- Keeps grit out of the front of a small gear reducer and holds its lip seal.
- Datum: the shoulder inside the housing's front bore, output positive.
- Housing: seat 18 H6, 2.0 mm deep; the shoulder runs inward to a 15 mm bore.
- Lip seal: 14 x 17 x 1.5 mm, pressed in from the shoulder's side.
- Turning hub: 14 mm across through the whole depth, up to 200 rpm; it must not touch.
- A turning disc, 14.8 mm across, starts at 3.0 mm.
- No working load beyond the two press fits; indoor dust and grease.
- 1,500 needed a year.

The part is all rings about one axis, so it is turned from free-cutting steel bar. The outside is ground to 18.03 mm, which gives up to 0.03 mm of press in the seat, enough for a part that carries no load.

The skirt stands on the housing's shoulder, which sets its depth without a gauge. Inside, the 17 mm seal bore is 1.7 mm deep. The 1.5 mm seal lies against the front wall with 0.2 mm left to the shoulder, so it can't work its way out.

The front wall is 0.5 mm thick, with a 14.2 mm bore. That leaves 0.1 mm round the hub: narrow enough to stop coarse grit before it reaches the lip. At 2.2 mm long, the shield stands 0.2 mm proud of the seat and stays 0.8 mm clear of the disc. A chamfer of 0.2 mm starts it in the bore. It is blackened.

CAD program (FreeCAD, mm):

```python
"""Front shield. Covers the bearing and holds the lip seal. Origin: the skirt's end, on the housing's shoulder."""

import FreeCAD as App
import Part
from FreeCAD import Vector

EDGE, FINE_EDGE = 0.2, 0.1
HUB_FRONT_D = 14
SHIELD_SEAT_D = 18
SHIELD_PRESS = 0.03  # shield and seat are both ground, to H6/p6
SHIELD_L = 2.2
SHIELD_T = 0.5
SHIELD_BORE = HUB_FRONT_D + 0.2  # a narrow gap keeps grit off the lip
SEAL_D = 17


def half_section(*corners):
    """The half section of a turned piece through (diameter, z) corners."""
    points = [Vector(d / 2, 0, z) for d, z in corners]
    return Part.Face(Part.makePolygon(points + points[:1]))


outside, back = SHIELD_SEAT_D + SHIELD_PRESS, SHIELD_L - SHIELD_T
section = half_section(
    (SEAL_D + 2 * FINE_EDGE, 0),
    (outside - 2 * EDGE, 0), (outside, EDGE),
    (outside, SHIELD_L - FINE_EDGE), (outside - 2 * FINE_EDGE, SHIELD_L),
    (SHIELD_BORE, SHIELD_L),
    (SHIELD_BORE, back + FINE_EDGE), (SHIELD_BORE + 2 * FINE_EDGE, back),
    (SEAL_D, back),
    (SEAL_D, FINE_EDGE),
)
shield = section.revolve(Vector(0, 0, 0), Vector(0, 0, 1), 360)

result = shield
Part.show(result)
```
